- One phase of a three-phase motor winding, connected in delta. Target 490 rpm/V with 7 pole pairs in six-step drive; 44 A at the leads for 180 s in moving air.
- Datum: underside of the stator stack, on its axis; angles from the lead exit.
- The stack is 12 high and has 12 teeth at 30°. Coated, a tooth is 5.2 wide and its slot starts 13.5 from the axis; the coat's end faces lie at -0.5 and 12.5.
- This phase has the teeth at 20°, 50°, 200° and 230°. Equal coils of two other phases fill the rest.
- Peak flux: 93 µWb a tooth.
- Both ends finish in joints at height -5.9, lying square to the 25° radius, 23 and 19.5 from the axis. The way down to them is the slot at 65°. Each joint takes two wires, one 0.58 above its middle and one 0.58 below: this phase has the lower place at 23 and the upper one at 19.5.
- Under the coil ends the base has a pad 38 across, cut back to 17.6 from the axis beside the joints. Its top is at height -5.5.
- A turning cap passes at height 20.5.
- 3,000 a year.

Thirty-two turns meet the speed target: 32 × 93 µWb × 0.966 × 7 × 0.955 = 0.0192 V s/rad, or about 495 rpm/V. That is eight turns on each of four teeth, in one length of enamelled copper with no joint between coils.

The wire is 1.1 over its enamel, in one layer at 1.25 pitch. At the slot root it clears the neighbouring coil by 0.06, so this is the thickest that fits. The 1.58 m come to 33 mΩ. One layer also leaves an open wedge between coils for air.

Neighbouring teeth lie 210 electrical degrees apart, so the two coils of a pair are wound in opposite directions. Each turn steps to the next over the top of the tooth. The links between pairs lie on the coil ends at set distances from the axis, rest on every coil that they pass and are varnished down, so that they can't hum or chafe. They stay more than 2 below the cap.

The part in build123d (millimetres):

```python
"""Winding A."""

from math import atan2, cos, degrees, dist, radians, sin, tan
from build123d import *

SLOT_Z = 4.6
TEETH, TOOTH_ANGLE = 12, 20
CORE_Z = 10.5
STACK = 12
TOOTH_W = 4.8
TOOTH_ROOT = 13.3
COAT, COAT_END = 0.2, 0.5  # green epoxy on the bonded stack: in the slots, and on both end faces
PATTERN = "AabBCcaABbcC"
WIRE_D, WIRE_PITCH, TURNS, WIRE_BEND = 1.1, 1.25, 8, 1.1
END_SUNK, VARNISH = 0.25, 0.02  # the turns bear on the coat's flanks and rounded edges, in a film of varnish; their ends are half-round
LAYER = WIRE_D + VARNISH
TRACKS, LINK_BEND = (17.9, 19.1, 20.3, 21.5), 3  # distance from the shaft where they cross a slot: each passes over the crown of one turn
PHASES = {"A": (0, (1, 7), 1, ((-1, 2), (-1, 3), (-1, 1))),
          "B": (1, (3, 9), 2, ((1, 0), (1, 2), (1, 1))),
          "C": (2, (11, 5), 0, ((1, 2), (-1, 0), (-1, 3)))}
JOINT_ANGLE = 25  # they lie square to this radius
JOINTS = ((1, 23, -1.7, 65), (1, 19.5, 0, 65), (-1, 23, -1.7, -55))
TAILS = ((6, 3), (7, 2))  # a joint's lower and upper wire: height of its knee (like SLOT_Z, from the motor's mounting face, which lies CORE_Z below the stack), straight run to the splice
KNEES = (20, 21.4, 22.8, 24.2)  # from their tracks the wires fan out down the slot to these distances from the shaft, clear of the pad
SPLICE_L = 7
SPLICE_DEPTH = 3
SPLICE_PITCH = 1.16
TOOTH_PITCH = 360 / TEETH


def turned(x, y, angle):
    """The point (x, y), turned about the shaft."""
    a = radians(angle)
    return x * cos(a) - y * sin(a), x * sin(a) + y * cos(a)


def joint_place(joint):
    """A joint's own frame in the motor: z runs along the splice, from its lead toward its two wires."""
    side, radius, start, _ = JOINTS[joint]
    return Rot(0, 0, side * JOINT_ANGLE) * Pos(radius, side * start, SLOT_Z) * Rot(-side * 90, 0, 0)


def winding_path(phase):
    """One phase's wire from joint to joint, through two pairs of coils: its corners and their radii. z = 0 is the stack's underside."""
    start, pairs, end, links = PHASES[phase]
    off, half = VARNISH + WIRE_D / 2, radians(TOOTH_PITCH / 2)
    side, hop = TOOTH_W / 2 + COAT + off, STACK + COAT_END + off
    rows = [TOOTH_ROOT + COAT + off + k * WIRE_PITCH for k in range(TURNS + 1)]
    crossing = dist((0, -side), (WIRE_PITCH, side)) / 2  # each turn steps on to the next over the top of the tooth
    top, bottom = STACK - END_SUNK + crossing, END_SUNK - side

    def on(tooth, x, y, z, radius=WIRE_BEND):
        return (*turned(x, y, TOOTH_ANGLE + tooth * TOOTH_PITCH), z), radius

    def coil(tooth, places, y):
        turn = ((y, top, crossing), (y, bottom, side), (-y, bottom, side), (-y, top, crossing))
        return [on(tooth, x, *corner) for x in places for corner in turn][1:-1]

    def bridge(tooth, y, track):
        """From the root of a coil out to a track, lying on the tracks that it crosses."""
        return [on(tooth, x, y, top + 2 * LAYER) for x in (rows[0], (TRACKS[track] - side * sin(half)) / cos(half))]

    def tail(joint, track):
        """From the splice under the coil ends, and up the middle of a slot to a track."""
        upper = track == max(q[3][k][1] for q in PHASES.values() for k in (0, 2) if q[k] == joint)
        (knee, run), lift = TAILS[upper], (upper - 0.5) * SPLICE_PITCH
        straight = [(Pos(0, 0, lift - CORE_Z) * joint_place(joint) * Pos(0, 0, s)).position for s in (SPLICE_L - SPLICE_DEPTH, SPLICE_L + run)]
        rising = [(*turned(r[track], 0, JOINTS[joint][3]), z) for r, z in ((KNEES, knee - CORE_Z), (TRACKS, top + LAYER))]
        return [(tuple(p), WIRE_BEND) for p in straight + rising]

    def link(a, b, way, track):
        """Straight over each slot, with a slight bend on each coil."""
        first, last = (degrees(atan2(p[1], p[0])) for p, _ in (a, b))
        ahead = sorted((way * (TOOTH_ANGLE + tooth * TOOTH_PITCH - first) % 360, tooth) for tooth in range(TEETH))
        return [on(tooth, TRACKS[track] / cos(half), 0, top + LAYER, LINK_BEND) for angle, tooth in ahead if angle < way * (last - first) % 360]

    path = tail(start, links[0][1])
    for tooth, (way, track), (_, next_track) in zip(pairs, links, links[1:]):
        y, second = side if PATTERN[tooth].isupper() else -side, tooth - 1
        over = [on(tooth, rows[TURNS - 1], -y, hop), on(tooth if y < 0 else second, rows[TURNS], y, hop), on(second, rows[TURNS - 1], -y, hop)]
        pair = [*bridge(tooth, y, track)[::-1], *coil(tooth, rows[:TURNS], y), *over, *coil(second, rows[TURNS - 1::-1], -y), *bridge(second, y, next_track)]
        path += link(path[-1], pair[0], way, track) + pair
    last = tail(end, links[2][1])[::-1]
    return path + link(path[-1], last[0], *links[2]) + last


phase = "A"

points, radii = zip(*((Vector(p), r) for p, r in winding_path(phase)))
with BuildPart() as wire:
    with BuildLine() as path:
        here = points[0]
        for before, corner, after, radius in zip(points, points[1:], points[2:], radii[1:]):
            a, b = (corner - before).normalized(), (after - corner).normalized()
            back = radius * tan(radians(a.get_angle(b)) / 2)
            if (corner - a * back - here).length > 0.001:
                Line(here, corner - a * back)
            here = corner + b * back
            TangentArc(corner - a * back, here, tangent=a)
        Line(here, points[-1])
    with BuildSketch(Plane(origin=points[0], z_dir=points[1] - points[0])):
        Circle(WIRE_D / 2)
    sweep(path=path.wire())

result = wire.part
```
